The front half of a two-magneto belt drive holds both magnetos and the front shaft bearings. Measure forward from its rear joint; the axes are 168.1 mm apart.
- Magnetos: 76.2 mm pilots, 88.9 mm V-clamp rims tapered 30° behind, mounting faces at +30.7 mm.
- Bearings: 32 mm outside, 7 mm wide, front faces at −5.5 mm. They must locate the shafts against a 50 N forward push.
- Couplings, 56.4 mm across on 23 mm hubs, turn in the mounts from −3.0 mm forward. A 70 mm pulley flange, bored 53.5 mm, turns behind −6.1 mm.
- Quarter-inch bolts from behind, with 10.6 mm flange nuts: four 40.5 mm from the axes, 59° off the centre line, outward; four 34.8 mm inward and 22.2 mm aside; one central. 3/16 in dowels 40.8 mm inward.
- The rear half is 82.5 mm wide and its cavity 72 mm, both rounded about the axes, with 13 mm lobes round the outer bolts and 10 mm posts round the inner bolts and the dowels. From the middle to the +X end, the cavity is 77.5 mm wide for the first 6.5 mm behind the joint.
- Each magneto pulls 470 N, 100 mm ahead of its face. −10 to 100 °C.
- 100 needed yearly.

The couplings turn behind the joint plane, so each cup has to reach through the lid: its floor is 1.7 mm thick and ends at −5.5 mm, where it forms the bearing's shoulder. Lid and cups are one piece of 6061-T6 milled from plate, which leaves no bolted joint between cup and lid.

The bearing seats are 31.975 mm, a shrink fit made by warming the cover. The grip fades near 100 °C, but the 50 N push keeps each bearing on its shoulder.

Outside, each cup has a 65 mm neck below its 88.9 mm rim, with 4 mm blends that a ball mill can finish. The throat is 59.4 mm, so the wall there is 2.8 mm and the couplings pass. The rim overhangs the bolts, so the nuts slide in from the side; flats are scalloped into the blend for the outer four.

The lid is 7.6 mm thick. Between the cups it is recessed 2.3 mm outside and 3 mm inside to save weight, leaving ribs and a boss for the central bolt.

The model, in build123d:

```python
"""Cover."""

import math
from build123d import *

CENTRES = 168.1  # the nominal 6.60 in is bored to suit the belt: its free centres of 168, and 0.1 for tension
AXIS_X = CENTRES / 2
BODY_D = 82.5
LOBE_R, LOBE_BLEND = 6.5, 12.7
LOBE_CIRCLE_R, LOBE_ANGLE = 40.5, 59
POST_X, POST_Y = 34.8, 22.2  # inner bolts, from their axis
DOWEL_X = 40.8  # from its axis
BOLT_HOLE = 6.6
SEAM = 0.3  # chamfer on both sides of the joint
MOUTH_D = 77.5
LIP_D, LIP_H, LIP_FILLET = 85.4, 3.2, 0.76
BAND_D, BAND_H = 88.9, 3.8
CLAMP_ANGLE = 30
NECK_FILLET = 4
COVER_T = 7.6
CUP_Z = 30.7
CUP_NECK_D, CUP_FOOT_FILLET = 65, 4
SEAT_D, SEAT_DEPTH, SEAT_CHAMFER = 76.2, 5, 0.7  # 3 in magneto pilot
FUNNEL_ANGLE, THROAT_D, THROAT_FILLET = 30, 59.4, 6.35
SCALLOP_D, SCALLOP_R = 40, 34.2  # flat for each lobe nut, and how near it comes to the axis
RECESS_DEPTH, RECESS_FILLET, RECESS_RING_R = 2.3, 2.29, 45.7
PANEL_Y, PANEL_CORNER = 20.3, 10.2
EDGE_RECESS_Y, EDGE_RECESS_CORNER = 24.2, 31.75
CENTRE_BOSS_D = 13
CUP_FLOOR_Z, CUP_FLOOR_T, CUP_SKIRT_D = -3.8, 1.7, 67
WELL_D, WELL_Z = 63.4, 8  # the cup widens behind its throat
HOLLOW_DEPTH, HOLLOW_RING_R, HOLLOW_CORNER = 3, 46.5, 6.5  # lightens the inside
BEARING_D = 32
BEARING_W = 7
FRONT_SEAT_D = BEARING_D - 0.025  # the cover is warmed to take the bearing; in a hot cover the 50 N forward push keeps it on its shoulder
HUB_D, SHOULDER_BORE, LEAD_IN = 37.5, 28, 0.5
FRONT_BEARING_Z = CUP_FLOOR_Z - CUP_FLOOR_T
FRONT_HUB_Z = FRONT_BEARING_Z - BEARING_W + 0.2
DOWEL_D = 4.763
DOWEL_SLIP_D = 4.775
HOLE_CHAMFER = 0.3
BASE = (Align.CENTER, Align.CENTER, Align.MIN)


def polar(radius, angle):
    return radius * math.cos(math.radians(angle)), radius * math.sin(math.radians(angle))


LOBE_X, LOBE_Y = polar(LOBE_CIRCLE_R, LOBE_ANGLE)
INPUT_AXIS, OUTER_AXIS = (-AXIS_X, 0), (AXIS_X, 0)
AXES = [INPUT_AXIS, OUTER_AXIS]
LOBES = [(i * (AXIS_X + LOBE_X), j * LOBE_Y) for i in (-1, 1) for j in (1, -1)]
POSTS = [(i * (AXIS_X - POST_X), j * POST_Y) for i in (-1, 1) for j in (1, -1)]
DOWELS = [(i * (AXIS_X - DOWEL_X), 0) for i in (-1, 1)]
BOLTS = LOBES + POSTS + [(0, 0)]
CLAMP_SLOPE = math.tan(math.radians(CLAMP_ANGLE))


def corners(shape, *points):
    """The vertices of a sketch that lie nearest to the points."""
    return [shape.vertices().sort_by_distance((*point, 0))[0] for point in points]


def creases(sketch):
    """The vertices at which a sketch's outline turns a corner."""
    ends = [(tuple(edge @ t), edge % t) for edge in sketch.edges() for t in (0, 1)]
    found = []
    for vertex in sketch.vertices():
        ways = [way for point, way in ends if math.dist(point, (vertex.X, vertex.Y, vertex.Z)) < 1e-4]
        if abs(ways[0].dot(ways[1])) < 0.999:
            found.append(vertex)
    return found


def section(points, fillets=()):
    """A half section through (radius, z) points, with (radius, z, fillet) corners, ready to revolve about Z."""
    with BuildSketch() as half:
        with BuildLine():
            Polyline(*points, close=True)
        make_face()
        for radius, z, size in fillets:
            fillet(corners(half, (radius, z)), size)
    return Plane.XZ * half.sketch


def lead_in(diameter, z, way, size=LEAD_IN):
    """The section of a chamfer in the mouth of a bore that opens at z toward way."""
    return section([(0, z), (diameter / 2 + size, z), (diameter / 2, z - way * size), (0, z - way * size)])


def outline_sketch(body_d=BODY_D, lobe_r=LOBE_R, blend=LOBE_BLEND):
    with BuildSketch() as outline:
        SlotCenterToCenter(CENTRES, body_d)
        with Locations(*LOBES):
            Circle(lobe_r)
        fillet(creases(outline), blend)
    return outline.sketch


def rim_profile(face, way, neck_d):
    """Points and fillets of a clamp rim, from its neck out to its face, which looks toward way."""
    shoulder = face - way * LIP_H
    back = shoulder - way * BAND_H
    root = back - way * (BAND_D - neck_d) / 2 * CLAMP_SLOPE
    points = [(neck_d / 2, root), (BAND_D / 2, back), (BAND_D / 2, shoulder), (LIP_D / 2, shoulder), (LIP_D / 2, face)]
    return points, [(neck_d / 2, root, NECK_FILLET), (LIP_D / 2, shoulder, LIP_FILLET)]


def between_cups(low, high, ring_r):
    """A strip along the cover from y = low to high, which ends at a ring round each cup."""
    with BuildSketch() as strip:
        with Locations((0, (low + high) / 2)):
            Rectangle(CENTRES - 20, high - low)
        with Locations(*AXES):
            Circle(ring_r, mode=Mode.SUBTRACT)
    return strip.sketch


def panel_sketch():
    with BuildSketch() as panel:
        add(between_cups(-PANEL_Y, PANEL_Y, RECESS_RING_R))
        fillet(creases(panel), PANEL_CORNER)
        Circle(CENTRE_BOSS_D / 2, mode=Mode.SUBTRACT)
    return panel.sketch


def edge_recess_sketch():
    with BuildSketch() as recess:
        add(between_cups(EDGE_RECESS_Y, BODY_D, RECESS_RING_R))
        fillet(recess.vertices().group_by(Axis.Y)[0], EDGE_RECESS_CORNER)
    return recess.sketch


def hollow_sketch():
    with BuildSketch() as hollow:
        add(between_cups(-MOUTH_D / 2, MOUTH_D / 2, HOLLOW_RING_R))
        fillet(creases(hollow), HOLLOW_CORNER)
        Circle(CENTRE_BOSS_D / 2, mode=Mode.SUBTRACT)
    return hollow.sketch


def funnel_z(radius):
    """Height of the cone that leads from the magneto seat into the cup."""
    return CUP_Z - SEAT_DEPTH - (SEAT_D / 2 - radius) * math.tan(math.radians(FUNNEL_ANGLE))


rim, rim_fillets = rim_profile(CUP_Z, 1, CUP_NECK_D)
neck, throat, skirt_z = CUP_NECK_D / 2, THROAT_D / 2, FRONT_BEARING_Z
with BuildPart() as cup:
    foot = [(0, FRONT_HUB_Z), (HUB_D / 2, FRONT_HUB_Z), (HUB_D / 2, skirt_z), (CUP_SKIRT_D / 2, skirt_z), (CUP_SKIRT_D / 2, 1)]
    toe = [(neck + CUP_FOOT_FILLET + 1, 1), (neck + CUP_FOOT_FILLET + 1, COVER_T), (neck, COVER_T)]
    revolve(section([*foot, *toe, *rim, (0, CUP_Z)], [*rim_fillets, (neck, COVER_T, CUP_FOOT_FILLET)]), Axis.Z)
with BuildPart() as bore:
    seat = [(SEAT_D / 2 + SEAT_CHAMFER, CUP_Z), (SEAT_D / 2, CUP_Z - SEAT_CHAMFER), (SEAT_D / 2, CUP_Z - SEAT_DEPTH)]
    well = [(throat, funnel_z(throat)), (throat, WELL_Z), (WELL_D / 2, WELL_Z), (WELL_D / 2, CUP_FLOOR_Z),
            (SHOULDER_BORE / 2, CUP_FLOOR_Z), (SHOULDER_BORE / 2, FRONT_BEARING_Z), (FRONT_SEAT_D / 2, FRONT_BEARING_Z), (FRONT_SEAT_D / 2, FRONT_HUB_Z)]
    revolve(section([(0, CUP_Z), *seat, *well, (0, FRONT_HUB_Z)], [(throat, funnel_z(throat), THROAT_FILLET)]), Axis.Z)
    revolve(lead_in(FRONT_SEAT_D, FRONT_HUB_Z, -1), Axis.Z)
with BuildPart() as recesses:
    for sketch in (panel_sketch(), edge_recess_sketch(), Rot(Z=180) * edge_recess_sketch()):
        extrude(Pos(Z=COVER_T - RECESS_DEPTH) * sketch, 2 * RECESS_DEPTH, dir=(0, 0, 1))
    fillet(recesses.edges().group_by(Axis.Z)[0], RECESS_FILLET)
scallop_x, scallop_y = polar(SCALLOP_R + SCALLOP_D / 2, LOBE_ANGLE)
with BuildPart() as cover:
    extrude(outline_sketch(), COVER_T, dir=(0, 0, 1))
    chamfer(cover.edges().group_by(Axis.Z)[0], SEAM)
    with Locations(*AXES):
        add(cup.part)
        add(bore.part, mode=Mode.SUBTRACT)
    add(recesses.part, mode=Mode.SUBTRACT)
    with Locations(*[(i * (AXIS_X + scallop_x), j * scallop_y, COVER_T) for i in (-1, 1) for j in (-1, 1)]):
        Cylinder(SCALLOP_D / 2, CUP_FOOT_FILLET, align=BASE, mode=Mode.SUBTRACT)
    extrude(hollow_sketch(), HOLLOW_DEPTH, dir=(0, 0, 1), mode=Mode.SUBTRACT)
    with Locations(*BOLTS):
        Cylinder(BOLT_HOLE / 2, COVER_T + 1, align=BASE, mode=Mode.SUBTRACT)
    with Locations(Plane.XY.rotated((180, 0, 0))), Locations(*DOWELS):
        CounterSinkHole(DOWEL_SLIP_D / 2, DOWEL_D / 2 + HOLE_CHAMFER, COVER_T, 90)

result = cover.part
```
